Carries a drone's camera ball from behind and rolls it to keep the horizon level.

- Datum: ball centre; x forward, y across, z up. The ball turns within a 75.5 mm radius.
- Rear: a metal hub on the roll axis, 26 mm across with a flat at y 11.5, lies between x -122 and -114. Its rear flange is 30 mm across and 1.3 mm thick.
- The fixed joint's 60 mm face is at x -110, with a 30 mm nose back to x -113. A 3 mm stop pin stands 2.4 mm out of it, 26.5 mm below the axis. Travel ±40°.
- The joint's body, 60 mm across, runs forward between the fork's arms to x -77.5. The fixed arm that holds it comes down from above to z 30.5; its foot is 24 mm wide and starts at x -117.
- Front: side plates 4 mm thick, inner faces at y ±56.5, each with two M2.5 screws at x -58, z ±9.
- A 2.8 mm cable runs from the hub to the right plate (-y).
- Landing: 130 N at the ball's centre. Low mass. 200 a year.

Two curved arms, a hub seat and a cable groove in one light piece suit powder-printed PA12. Milling it would waste a large block, and a mould isn't worth it for 200.

The landing load is the sizing case. Each arm takes 65 N at 110 mm from its root: 7,150 N mm on a section about 6.7 x 21 mm, or roughly 14 MPa with the fork level, which PA12 stands. Rolled over, the arms also bend sideways, so that landing needs a test. Their tips pass the ball with 1 mm to spare.

Nylon would creep under the shaft's screws, so the metal hub is bonded in with a 0.2 mm glue gap. The seat's flat clocks it, and a recess takes the flange flush. Brass inserts in 3.5 mm holes hold the front screws. The holes are 4.5 mm deep, which leaves a 4 mm insert 0.5 mm for the nylon it melts. A flat, slanting inner face 1 mm off the ball would leave at most 0.1 mm of nylon at their front edge, which a hot insert would melt through. So the arms' tips are hollowed to the ball's curve, 1 mm off it, which keeps at least 0.6 mm of nylon between each hole and the ball's gap.

The cable lies in a 3.4 mm groove that opens toward the ball, so it can be laid in from inside. An arc groove, 3.8 mm wide and 2.4 mm deep, stops the pin just under two degrees past each end of travel. The front face also has an arc-shaped pocket.

CAD program (CadQuery, mm):

```python
"""Fork."""

import math
import cadquery as cq

JOINT_D = 60
JOINT_NOSE_D = 30
JOINT_NOSE = 3
ROLL_RANGE = (-40, 40)
STOP_OUT = 2.4
STOP_GROOVE = (3.8, 1.7)
ROLL_STOP_R = 26.5
ROLL_STOP_ANGLE = 270
ROLL_X = -113
BALL_R, BALL_GAP = 75.5, 1
FORK_BACK, FORK_CORNER, FORK_KNEE, FORK_TIP, FORK_H = -122, 33, -63, -54, (20, 26)
FORK_SCREW_X, FORK_SCREW_Z, DUCT_W = -58, 9, 3.4
FORK_HUB_D, FORK_HUB_FLAT, FORK_HUB_FLANGE_D, FORK_HUB_GAP, FORK_HUB_CLEAR = 26, 11.5, 30, 0.2, 1  # metal hub, its glue gap, and its room to the housing's nose
TILT_PLATE_Y = 56.5
TILT_PLATE_T = 4

FORK_FACE = ROLL_X + JOINT_NOSE - 0.5
DUCT = [(FORK_BACK + 3, 0), (FORK_BACK + 3, -31), (FORK_KNEE - 6, -53), (FORK_KNEE + 6, -TILT_PLATE_Y - 1.5)]
FORK_HUB_BACK, DUCT_FLOOR = FORK_BACK - ROLL_X, DUCT[0][0] - DUCT_W / 2 - ROLL_X  # heights on the roll joint


def roll_plane(height):
    """A workplane across the roll joint's axis."""
    return cq.Workplane("YZ", origin=(ROLL_X + height, 0, 0))


def disc(d, z0, z1):
    return roll_plane(z0).circle(d / 2).extrude(z1 - z0)


def arc_slot(r, width, first, last, depth):
    """A round-ended slot along an arc, sunk into the fork's face."""
    def at(radius, angle):
        return radius * math.cos(math.radians(angle)), radius * math.sin(math.radians(angle))

    inner, outer, middle = r - width / 2, r + width / 2, (first + last) / 2
    end_r, end_angle = math.hypot(r, width / 2), math.degrees(math.atan2(width / 2, r))
    return (
        roll_plane(FORK_FACE - ROLL_X)
        .moveTo(*at(outer, first))
        .threePointArc(at(outer, middle), at(outer, last))
        .threePointArc(at(end_r, last + end_angle), at(inner, last))
        .threePointArc(at(inner, middle), at(inner, first))
        .threePointArc(at(end_r, first - end_angle), at(outer, first))
        .close()
        .extrude(-depth)
    )


def plain_fork_hub(gap=0):
    r, flat = FORK_HUB_D / 2 + gap, FORK_HUB_FLAT + gap
    half_flat = math.sqrt(r**2 - flat**2)
    return (
        roll_plane(DUCT_FLOOR)
        .moveTo(flat, half_flat)
        .threePointArc((-r, 0), (flat, -half_flat))
        .close()
        .extrude(-FORK_HUB_CLEAR - DUCT_FLOOR)
        .union(disc(FORK_HUB_FLANGE_D + 2 * gap, FORK_HUB_BACK, DUCT_FLOOR))
    )


def make_fork():
    """The roll joint's output; the harness is laid from inside into a groove in its right arm, on a bead of silicone."""
    half = [(FORK_BACK, FORK_CORNER), (FORK_KNEE - 0.2, TILT_PLATE_Y + TILT_PLATE_T), (FORK_KNEE - 0.2, TILT_PLATE_Y), (FORK_TIP, TILT_PLATE_Y),
            (FORK_TIP, 50.3), (FORK_TIP - 4, 50.3), (FORK_KNEE - 3, 47), (FORK_FACE, JOINT_D / 2 + 1)]
    rear, front = FORK_H[0] / 2, FORK_H[1] / 2
    fork = cq.Workplane("XY").polyline(half + [(x, -y) for x, y in half[::-1]]).close().extrude(front, both=True)
    side_view = [(FORK_BACK, -rear), (FORK_KNEE, -front), (0, -front), (0, front), (FORK_KNEE, front), (FORK_BACK, rear)]
    fork = fork.intersect(cq.Workplane("XZ").polyline(side_view).close().extrude(70, both=True))
    hub = [(0, FORK_BACK), (JOINT_D / 2 - 5, FORK_BACK), (JOINT_D / 2 - 1.5, FORK_BACK + 2), (JOINT_D / 2, FORK_BACK + 6), (JOINT_D / 2, FORK_FACE), (0, FORK_FACE)]
    fork = fork.union(cq.Workplane("XZ").polyline([(x, r) for r, x in hub]).close().revolve(360, (0, 0, 0), (1, 0, 0)))

    fork = fork.cut(disc(JOINT_NOSE_D + 1.5, -FORK_HUB_CLEAR, JOINT_NOSE))
    fork = fork.cut(plain_fork_hub(FORK_HUB_GAP))
    lead = cq.Solid.makeCone(FORK_HUB_D / 2 + FORK_HUB_GAP + 0.5, FORK_HUB_FLAT, 1,
                             pnt=cq.Vector(ROLL_X + DUCT_FLOOR, 0, 0), dir=cq.Vector(1, 0, 0))
    fork = fork.cut(cq.Workplane(obj=lead))  # leads the hub in
    fork = fork.cut(cq.Workplane("XY").sphere(BALL_R + BALL_GAP))  # the tips follow the ball, which leaves a wall behind the inserts

    for side in (1, -1):
        fork = fork.cut(
            cq.Workplane("XZ", origin=(FORK_SCREW_X, side * TILT_PLATE_Y, 0))
            .pushPoints([(0, -FORK_SCREW_Z), (0, FORK_SCREW_Z)])
            .circle(3.5 / 2)
            .extrude(side * 4.5)
        )

    out = DUCT_W / 2
    floor = [(x - out * dx, y - out * dy) for (x, y), (dx, dy) in zip(DUCT, ((1, 0), (1, 0.7), (0.4, 1), (0.4, 1)))]
    fork = fork.cut(cq.Workplane("XY").polyline([*floor, (0, floor[-1][1]), (0, 0)]).close().extrude(out, both=True))

    # the stop pin's way from one angle to the other, and a degree more at each end
    first, last = [ROLL_STOP_ANGLE + a for a in ROLL_RANGE]
    fork = fork.cut(arc_slot(ROLL_STOP_R, STOP_GROOVE[0], first - 1, last + 1, STOP_OUT))
    return fork.cut(arc_slot(22, 9, 45, 135, 8.5))


result = make_fork()
```
